Once in 80 s this part rocks a pool cleaner's track leg from forward to backward gear and back, and holds it in each. It turns on a fixed 5 mm pin. Heights are from its back face.

- Drive: a 14-tooth pinion, module 1, 20°, shift +0.3, at 26 mm centres, with teeth up to 3.3 mm.
- The leg carries two soft 10 mm rollers on opposite sides of the cam, at heights 6.4 to 10.4 and 8.4 to 12.4. At each end of the swing one axis is 26 mm from the cam's and the other 20. The outer roller should be squeezed by 0.6 mm.
- The lower roller stays out for 182.5° of each turn, the other for 177.5°.
- The lower roller's pin head reaches down to 5.2 and may drop 1.15 further.
- The pin's outer seat, 9 mm across, comes down to 11.2.
- A 3 mm post on the housing, 23 mm from the cam's axis, reaches up to 3.4. The cam's angle is set to it.

Torque is about 0.45 N m. It runs in pool water; 30,000 a year, and assembly must be able to set its angle.

Pinion and centres give a wheel of 38 teeth. It is 4 mm thick, so the roller's pin head passes 1.2 mm above it, just more than the play can use up. Wheel and lobes are one acetal injection moulding.

The lobes rise from radius 14.6 to 21.6. On the high part a roller sits at 21.6 + 5 − 0.6 = 26 mm, squeezed as asked. On the low part it has 0.4 mm to spare. There are two lobes, one above the other: the one up to 8 mm keeps its roller out for 182.5°, and the one above that for 177.5°. Together these make a full turn, so one roller rises as the other falls and the leg is held, but for about 0.6 mm of play between the rollers in mid-change. The wider lobe lies next to the wheel, so the mould opens past the narrower one. The lower roller has only 1.6 mm of its width on the wide lobe where the two differ.

The lobes are hollowed to walls of about 2.6 mm, and 1.9 mm at the foot of the narrower lobe's flanks. The hub ends at 10.9, which leaves 0.3 mm to the pin's seat. A 2 mm hole is the timing mark.

CAD program (CadQuery, mm):

```python
"""Cam gear. The last wheel of the train, with the two lobes that rock the leg"""

import math
import cadquery as cq

WALL = 2.5
DRAFT = 0.6
PIN_D = 5
PIN_BOSS_D = 9
MODULE, WHEEL_Z, SHIFT, BACKLASH = 1, 38, 0.3, 0.16
STACK_START = 25.6
STACK_STEP = 3.6
STAGES = 6
CAM_LOW, CAM_HIGH = 14.6, 21.6
CAM_TIMING = 5
CAM_HOLLOW, CAM_NOSE = (9, 15), (1, 16.5)  # each flank's blends: radius, and angle from half lift
CAM_FACE, LOBE_STEP, LOBE_END = 4, 51.6, 56
CAM_HUB_END = 54.5  # the seat of the cam's pin reaches in between the lobes
MARK_R = 9


def slope(run, degrees=DRAFT):
    return abs(run) * math.tan(math.radians(degrees))


def polar(at, radius, degrees):
    return (at[0] + radius * math.cos(math.radians(degrees)), at[1] + radius * math.sin(math.radians(degrees)))


def bearing_of(a, b):
    return math.degrees(math.atan2(b[1] - a[1], b[0] - a[0]))


def outline(circles, grow=0.0, z=0.0):
    """The wire of a band laid anticlockwise round circles (x, y, r); a negative r is a hollow."""
    circles = [(x, y, r + grow) for x, y, r in circles]
    normals = [
        bearing_of(a, b) - math.degrees(math.acos((a[2] - b[2]) / math.dist(a[:2], b[:2])))
        for a, b in zip(circles, circles[1:] + circles[:1])
    ]
    band = cq.Workplane("XY", origin=(0, 0, z)).moveTo(*polar(circles[0], circles[0][2], normals[-1]))
    for k, here in enumerate(circles):
        start, end, after = normals[k - 1], normals[k], circles[(k + 1) % len(circles)]
        sweep = (end - start) % 360 if here[2] > 0 else -((start - end) % 360)
        band = band.threePointArc(polar(here, here[2], start + sweep / 2), polar(here, here[2], end))
        band = band.lineTo(*polar(after, after[2], end))
    return band.close().val()


def loft(wires):
    return cq.Workplane(obj=cq.Solid.makeLoft(wires, True))


def drafted(circles, wide_z, narrow_z, grow=0.0):
    """An outline drawn from wide_z to narrow_z with draft."""
    return loft([outline(circles, grow, wide_z), outline(circles, grow - slope(wide_z - narrow_z), narrow_z)])


def post(d, tip_z, root_z):
    """A round boss, or cored hole, d across at tip_z and wider toward root_z."""
    height = abs(tip_z - root_z)
    return cq.Workplane(
        obj=cq.Solid.makeCone(
            d / 2, d / 2 + slope(height), height, cq.Vector(0, 0, tip_z), cq.Vector(0, 0, root_z - tip_z)
        )
    )


def teeth(count, module, shift, tip=1.0, root=1.25, backlash=BACKLASH):
    """The outline of a 20 degree involute gear with a tooth on +X."""
    angle = math.radians(20)
    pitch = module * count / 2
    base, outer, inner = pitch * math.cos(angle), pitch + module * (tip + shift), pitch - module * (root - shift)
    thick = module * (math.pi / 2 + 2 * shift * math.tan(angle)) - backlash / 2
    middle = base + 0.4 * (outer - base)

    def involute(a):
        return math.tan(a) - a

    def at(r, way, k):
        half = math.degrees(thick / (2 * pitch) + involute(angle) - involute(math.acos(min(base / r, 1))))
        return polar((0, 0), r, 360 * k / count + way * half)

    gear = cq.Workplane("XY").moveTo(*at(inner, -1, 0))
    for k in range(count):
        gear = (
            gear.lineTo(*at(base, -1, k))
            .threePointArc(at(middle, -1, k), at(outer, -1, k))
            .lineTo(*at(outer, 1, k))
            .threePointArc(at(middle, 1, k), at(base, 1, k))
            .lineTo(*at(inner, 1, k))
            .lineTo(*at(inner, -1, k + 1))
        )
    return gear.close()


def lobe(span):
    """The circles of a cam lobe on -X. The span, in degrees, is that of the roller axis's path at half lift; the lobe itself is some 14 degrees narrower there."""
    half_lift = 180 - span / 2

    def foot(way):
        return (*polar((0, 0), CAM_LOW + CAM_HOLLOW[0] + 0.01, way * (half_lift - CAM_HOLLOW[1])), -CAM_HOLLOW[0])

    def nose(way):
        return (*polar((0, 0), CAM_HIGH - CAM_NOSE[0] + 0.01, way * (half_lift + CAM_NOSE[1])), CAM_NOSE[0])

    return [(0, 0, CAM_LOW), foot(1), nose(1), (0, 0, CAM_HIGH), nose(-1), foot(-1)]


base_z = STACK_START + (STAGES - 1) * STACK_STEP
step, length, hub = [z - base_z for z in (LOBE_STEP, LOBE_END, CAM_HUB_END)]
long, short = lobe(180 + CAM_TIMING / 2), lobe(180 - CAM_TIMING / 2)
hollow = [
    (0, 0, CAM_LOW - 2.6),
    *[(*polar((0, 0), CAM_HIGH - 5.6, angle), 3) for angle in (118, 142, 167, 193, 218, 242)],
]

result = (
    teeth(WHEEL_Z, MODULE, -SHIFT)
    .extrude(CAM_FACE)
    .union(drafted(long, CAM_FACE, step, 0.1))
    .union(
        loft([outline(short, grow, z) for grow, z in ((-0.03, step - 1), (-0.07, length - 0.6), (-0.47, length - 0.2))])
    )
    .cut(drafted(hollow, length, CAM_FACE + 1))
    .cut(post(2 * CAM_LOW - 6, WALL, CAM_FACE + 1))
    .union(post(PIN_BOSS_D, hub, WALL))
)

# a running fit on the gear pin, cored from both ends and closest at its waist
for end in (0, hub):
    result = result.cut(post(PIN_D + 0.14, hub / 2, end))

result = result.cut(cq.Workplane("XY").moveTo(MARK_R, 0).circle(1).extrude(WALL))  # timing mark
```
